- Houses the backup cells that keep a robot's position counts; it stands outside on the base, in oil mist, IP54.
- Datum: centre of its seat, x rear, z up; mm.
- Seat: flat, with a gasket. M5 threads in the base at (±13, ±72), and a 10 mm cable hole at (0, 72).
- Inside: a board of 44 × 120, held by four M3 screws at (±18, ±56), with 30 mm free above it for two AA cells and a plug.
- The top opens fully for changing cells and takes a flat, sealed lid.
- Turning parts of the robot pass 42 mm in front of the centre and 85 mm above the seat. Box, lid and screw heads stay clear of them.
- 300 a year.

A box with screw bosses, board supports and a sealed rim is one sand casting, where folded sheet would need welded corners and added nuts. A356 fills such walls and needs no heat treatment for this light duty.

The box is 68 × 184 mm at the foot and 72 mm high. The pattern itself draws the hollow, so there is no core. Draft on both sides thickens the wall from 4.6 mm at the rim to about 8 mm at the floor.

Four pillars carry the board 30 mm above the seat, which leaves 40 mm over it. The M5 screws stand beyond the board's ends. The floor is 7.5 mm thick, spot-faced to 6 mm under their heads. Bosses in the corners take M4 lid screws at (±25, ±83). Foot and rim are milled flat for their gaskets.

The lid's screws are 166 mm apart along the long sides, and a 3 mm steel lid bows up between them. Squeezing 1 mm of solid rubber by a tenth takes over 1 N/mm², which on two strips 5 mm wide would bow the lid by 3 mm: the gasket would be open at mid-length, and the box would miss IP54. So the lid gasket's designer is asked for 3 mm closed-cell NBR sponge, of a soft grade that presses with no more than 0.1 N/mm² when squeezed by a third, and for a 2 mm steel spacer, 4.3 × 7, round each screw, which stops the squeeze there. The two strips then push with 1 N/mm, and the lid bows by 5 × 1 × 166⁴ / (384 × 210 000 × 152) = 0.3 mm, which leaves the sponge squeezed by 0.7 mm at mid-length. The screws hold by 7 mm of thread, and their heads end 79 mm above the seat, under the turning parts at 85 mm.

The model, in FreeCAD:

```python
"""Battery box."""

import math
import FreeCAD as App
import Part
from FreeCAD import Vector

DRAFT = 1.5
STOCK = 2
SHEET = 3.04
LID_GASKET = 2  # 3 mm sponge, squeezed down to the spacers round the lid's screws
PITCH = {3: 0.5, 4: 0.7}
CLEARANCE = {5: 5.5}
BATTERY_SIZE, BATTERY_HEIGHT, BATTERY_WALL, BATTERY_FLOOR, BATTERY_PORT_Y = (68, 184), 72, 5, 6, 72
BOARD_HOLES = (36, 112)
BOARD_THICK = 1.6
BOARD_LIFT = 30
SCREW_SPOT, BOARD_SPOT = 12, 16
QUADRANTS = ((1, 1), (-1, 1), (-1, -1), (1, -1))


def corners(width, height, z):
    return [Vector(i * width / 2, j * height / 2, z) for i, j in QUADRANTS]


BATTERY_SCREWS = corners(26, 144, BATTERY_FLOOR)
LID_SCREWS = corners(BATTERY_SIZE[0] - 18, BATTERY_SIZE[1] - 18, BATTERY_HEIGHT)
BOARD_SCREWS = corners(*BOARD_HOLES, BOARD_LIFT)


def oblong(width, height, radius, x=0, y=0):
    """The corner arcs (x, y, radius, start angle, turn) of a rounded rectangle."""
    return [(x + i * (width / 2 - radius), y + j * (height / 2 - radius), radius, 90 * n, 90)
            for n, (i, j) in enumerate(QUADRANTS)]


def closed(turns):
    """A face bounded by arcs (start, middle, end) and the straights between them."""
    edges = []
    for (start, middle, end), following in zip(turns, turns[1:] + turns[:1]):
        edges.append(Part.Arc(start, middle, end).toShape())
        if (following[0] - end).Length > 1e-6:
            edges.append(Part.makeLine(end, following[0]))
    return Part.Face(Part.Wire(edges))


def pad(arcs, start, end):
    """Extrudes an outline of quarter arcs and straights along z from start to end; it narrows by the draft."""
    rows = []
    for z in (start, end):
        inset = abs(z - start) * math.tan(math.radians(DRAFT))
        row = []
        for x, y, radius, angle, turn in arcs:
            r = radius - math.copysign(inset, turn)
            row.append([Vector(x + r * math.cos(math.radians(a)), y + r * math.sin(math.radians(a)), z)
                        for a in (angle, angle + turn / 2, angle + turn)])
        rows.append(row)
    near, far = rows

    faces = [closed(near), closed(far)]
    for n, (x, y, radius, angle, turn) in enumerate(arcs):
        side = Part.makeLine(near[n][0], far[n][0])
        faces.append(side.revolve(Vector(x, y, 0), Vector(0, 0, math.copysign(1, turn)), 90))
        a, b, c, d = near[n - 1][2], near[n][0], far[n][0], far[n - 1][2]
        if (b - a).Length > 1e-6:
            faces.append(Part.Face(Part.makePolygon([a, b, c, d, a])))
    return Part.makeSolid(Part.makeShell(faces))


def tapped(place, d, length, grip):
    """The drill for a blind tapped hole: the thread, and the pilot hole below it."""
    depth = math.ceil(length - grip + 1.5 * PITCH[d])
    core = math.ceil(10 * (d - PITCH[d]) - 0.5) / 10
    bottom = depth + 2 * PITCH[d]
    points = [(0, 0.1), (d, 0.1), (d, -depth), (core, -depth), (core, -bottom), (0, -bottom - 0.3 * core), (0, 0.1)]
    section = Part.Face(Part.makePolygon([place + Vector(x / 2, 0, z) for x, z in points]))
    return section.revolve(place, Vector(0, 0, 1), 360)


def battery_casting():
    width, length = (size - 2 * BATTERY_WALL - 3 for size in BATTERY_SIZE)
    box = pad(oblong(*BATTERY_SIZE, 7), -STOCK, BATTERY_HEIGHT + STOCK)

    # the mouth goes round the lid's screws at radius 6, with 2.5 fillets to the walls
    mouth = []
    for n, (i, j) in enumerate(QUADRANTS):
        x, y = i * (width / 2 - 2.5), j * (length / 2 - 2.5)
        turns = [(x, y - j * 8.5, 2.5, 90 * n, 90),
                 (x, y, 6, 270 + 90 * n, -90),
                 (x - i * 8.5, y, 2.5, 90 * n, 90)]
        mouth += turns if n % 2 == 0 else turns[::-1]
    floor = BATTERY_FLOOR + 1.5
    cavity = pad(mouth, BATTERY_HEIGHT + STOCK, floor)
    cavity = cavity.makeFillet(2, [e for e in cavity.Edges if e.CenterOfMass.z < floor + 0.01])
    box = box.cut(cavity).removeSplitter()

    for place in BOARD_SCREWS:
        boss = oblong(15, 10, 4, place.x + math.copysign(3, place.x), place.y)
        box = box.fuse(pad(boss, BATTERY_FLOOR, BOARD_LIFT + STOCK)).removeSplitter()
    return box


box = battery_casting()
box = box.cut(Part.makeBox(200, 200, 5, Vector(-100, -100, -5)))
box = box.cut(Part.makeBox(200, 200, 5, Vector(-100, -100, BATTERY_HEIGHT)))
for places, d in ((BATTERY_SCREWS, SCREW_SPOT), (BOARD_SCREWS, BOARD_SPOT)):
    for place in places:
        box = box.cut(Part.makeCylinder(d / 2, 4, place))

drills = [Part.makeCylinder(CLEARANCE[5] / 2, BATTERY_FLOOR + 2, Vector(p.x, p.y, -1)) for p in BATTERY_SCREWS]
drills += [tapped(p, 4, 12, SHEET + LID_GASKET) for p in LID_SCREWS]
drills += [tapped(p, 3, 8, BOARD_THICK) for p in BOARD_SCREWS]
drills.append(Part.makeCylinder(10 / 2, BATTERY_FLOOR + 3, Vector(0, BATTERY_PORT_Y, -1)))
for drill in drills:
    box = box.cut(drill)

result = box.removeSplitter()
Part.show(result)
```
